The signal connector of a motor's encoder is screwed to a flat seat on a plastic cap, and that joint has to keep out coolant spray to IP65. Dimensions are from the connector's centre.

- Connector flange: 34 × 22 mm, flat, 2.5 mm thick
- Cap seat: flat, 37.5 mm wide, with a 13 mm round window for the connector's 12 mm barrel
- Four 2.9 mm tapping screws at ±13.5 mm along the long side and ±7.5 mm across; their holes in the cap are blind
- Nothing but this part limits how far the flange is drawn down
- The connector must not rock when a plug is pushed on
- 20,000 a year

There is no hard stop under the flange, so the gasket itself has to carry the screws' pull. A soft foam would let the connector rock. I choose solid nitrile, 1 mm thick, tightened to about 0.8 mm.

The outline is the flange's own 34 × 22 mm, and the hole matches the 13 mm window. The narrowest sealing land, between the window and a long edge, is 4.5 mm.

The screws pass through four slots, 3.2 mm wide, that run out through the short edges. This costs no sealing: the screw holes are blind, and 7 mm of rubber lies between each slot and the window.

CAD program (FreeCAD, mm):

```python
"""Signal gasket."""

import FreeCAD as App
import Part
from FreeCAD import Vector

GASKET_T = 1
TAPPING_HOLE = 3.2
SIGNAL_W = 34
SIGNAL_H = 22
SIGNAL_HOLES = (27, 15)
SIGNAL_WINDOW = 13


def corners(width, height):
    return [(i * width / 2, j * height / 2) for i in (-1, 1) for j in (-1, 1)]


def slot(x, y, length, width, height):
    r = width / 2
    d = length / 2 - r
    edges = [
        Part.LineSegment(Vector(x - d, y - r, 0), Vector(x + d, y - r, 0)).toShape(),
        Part.Arc(Vector(x + d, y - r, 0), Vector(x + d + r, y, 0), Vector(x + d, y + r, 0)).toShape(),
        Part.LineSegment(Vector(x + d, y + r, 0), Vector(x - d, y + r, 0)).toShape(),
        Part.Arc(Vector(x - d, y + r, 0), Vector(x - d - r, y, 0), Vector(x - d, y - r, 0)).toShape(),
    ]
    return Part.Face(Part.Wire(edges)).extrude(Vector(0, 0, height))


SIGNAL_POINTS = corners(*SIGNAL_HOLES)

gasket = Part.makeBox(SIGNAL_W, SIGNAL_H, GASKET_T, Vector(-SIGNAL_W / 2, -SIGNAL_H / 2, 0))
gasket = gasket.makeFillet(1, [e for e in gasket.Edges if e.BoundBox.ZLength > GASKET_T / 2])
gasket = gasket.cut(Part.makeCylinder(SIGNAL_WINDOW / 2, GASKET_T))
for x, y in SIGNAL_POINTS:
    gasket = gasket.cut(slot(x * 1.1, y, 2 * TAPPING_HOLE + 0.2, TAPPING_HOLE, GASKET_T))

result = gasket
Part.show(result)
```
